- Closes the front end of a hollow aluminium fence on a saw table, so that hands and sleeves don't meet a sawn edge.
- Fence section, from the lower corner of its guiding face: 34 mm wide and 59.8 mm high. The back rises 33.8 mm, then slopes to a top 5 mm wide. A 5 x 5 mm groove runs along the bottom, 22 to 27 mm from the guiding face.
- Walls are 2.5 mm thick, but the corner between the groove and the back is solid to 7.5 mm up. Inside, a solid rib 9 mm high runs from the back wall to 22.5 mm from the guiding face. It has a 3.6 mm hole in its end at mid-height, 27 mm across and 19.8 mm up.
- That hole takes one 4.2 mm tapping screw, the only fastener.
- The cap must not turn on the screw or stand out past the guiding face.
- Knocks from boards; no steady load.
- 4,000 a year.

One screw well off centre would let a flat plate turn, so the cap needs a plug that fits the hollow. I mould both in one piece in ABS, which is tough enough for knocks from boards.

The plate is 2.5 mm thick and follows the fence's outline, bottom groove included. Its edges slope inward by 3 degrees from the joint, so that the part leaves the mould. At the joint they are flush with the fence, except at the guiding face, where the plate's edge is set back by 0.5 mm. The play in the screw hole and round the plug would let a flush edge stand up to 0.3 mm past that face, where a board can catch on it; this one stays at least 0.2 mm behind. With the play, the setback bares up to 0.8 mm of the fence's sawn end, where hands would meet its sharp edge, so I ask the fence's designer for a 0.5 mm chamfer there, along the front end of the guiding face. Play can also bare up to 0.3 mm at the other outer edges of that end, so I ask for those to be deburred.

The plug enters 4 mm and keeps 0.3 mm from the fence's inner walls. It follows the hollow round the rib, and that shape stops it from turning. It is a thin rim, about 1.7 mm thick, because a solid plug would sink the plate's face as it cooled.

A 4.6 mm hole over the rib's pilot lets the screw pass freely and pull the plate tight against the sawn end.

The model, in CadQuery:

```python
"""Rip fence cap.

The lower corner of the fence's guiding face is at x = 50, z = 118.2, and the
fence's sawn end at y = -532. The plug points to +y, and z is up.
"""

import math

import cadquery as cq

DRAFT = 1
SHELL = 2.5
DECK = 118
RIP_X = (50, 84)
RIP_Z = DECK + 0.2
RIP_END = -532
RIP_OUTLINE = [(RIP_X[0], RIP_Z), (RIP_X[1], RIP_Z), (RIP_X[1], 152), (RIP_X[0] + 5, 178), (RIP_X[0], 178)]
RIP_SLOT = (72, 77, RIP_Z - 5, RIP_Z + 5)
RIP_SETBACK = (RIP_X[0] - 5, RIP_X[0] + 0.5, RIP_Z - 5, 183)  # keeps the plate behind the guiding face, whatever its play
RIP_RIB = 77, 138  # x, z of the screw's hole, in the rib inside the fence


def prism(by, notches, start, end, taper):
    """The outline, inset and notched, drawn along y. It narrows by the taper, so its notches widen."""
    depth = start - end
    spread = abs(depth) * math.tan(math.radians(taper))
    outline = cq.Workplane("XZ", origin=(0, start, 0)).polyline(RIP_OUTLINE).close()
    if by:
        outline = outline.offset2D(-by, "intersection")
    body = outline.extrude(depth, taper=taper)
    for x0, x1, z0, z1 in notches:
        notch = (
            cq.Workplane("XZ", origin=(0, end, 0))
            .moveTo((x0 + x1) / 2, (z0 + z1) / 2)
            .rect(x1 - x0 + 2 * spread, z1 - z0 + 2 * spread)
            .extrude(-depth, taper=taper)
        )
        body = body.cut(notch)
    return body


def rip_hollow(by, start, end):
    """The hollow of the fence, inset, with room for the rib and the slot."""
    x, z = RIP_RIB
    side = RIP_X[1] + 10
    notches = [
        (x - 4.5 - by, side, z - 4.5 - by, z + 4.5 + by),
        (69.5 - by, side, RIP_Z - 10, RIP_Z + 7.5 + by),
    ]
    return prism(2.5 + by, notches, start, end, DRAFT)


cap = prism(0, [RIP_SLOT, RIP_SETBACK], RIP_END, RIP_END - SHELL, 3)
plug = rip_hollow(0.3, RIP_END, RIP_END + 4)
pocket = rip_hollow(2, RIP_END + 4, RIP_END)
screw = cq.Workplane("XZ", origin=(0, RIP_END, 0)).moveTo(*RIP_RIB).circle(4.6 / 2).extrude(SHELL)

result = cap.union(plug).cut(pocket).cut(screw)
```
